Background: an alumina pressure cell is pressed onto its O-ring by a metal clamp ring. This part passes the force between them and sets how far the O-ring is squeezed.

Requirements, with the cell's back as datum:
- The clamp ring's flat underside is 14 mm above the datum.
- The cell is 32.4 mm across. Only its rim, outside 25 mm, may be loaded.
- The pocket round both is 32.6 mm across.
- A circuit board 23 mm across lies on the cell's back, with parts and a lead that rise through the middle.
- Compression is up to 540 N, from purge gas and O-ring together.
- Between 0 and 60 °C the part must not drag on the cell's rim, which would shift the reading.
- Yearly need: 2,000.

What matters here is heat. A steel or brass ring would grow more than the cell and rub its rim outwards as the gauge warms. Alumina grows at the cell's own rate.

The shape is a plain ring, which can be pressed and fired. Firing shrinks it unevenly, so its outside and both end faces are then ground. The 14 mm length fixes the O-ring's squeeze, and parallel ends load the rim evenly.

The outside is 32.4 mm, like the cell, with 0.2 mm of play in the pocket. The 25 mm bore keeps the force on the solid rim and leaves 1 mm all round the board.

The bearing area is 334 mm², so 540 N gives 1.6 MPa. That is very little for alumina, and all of it is compression, which ceramic bears best.

CAD program (build123d, mm):

```python
"""Decoupling ring."""

from build123d import *

CELL_D = 32.4
DECOUPLER_T, RING_BORE_D = 14, 25  # bears on the cell's solid rim, over the O-ring
UP = (Align.CENTER, Align.CENTER, Align.MIN)
outer = CELL_D
inner = RING_BORE_D
thickness = DECOUPLER_T

with BuildPart() as ring:
    Cylinder(outer / 2, thickness, align=UP)
    Hole(inner / 2)

result = ring.part
```
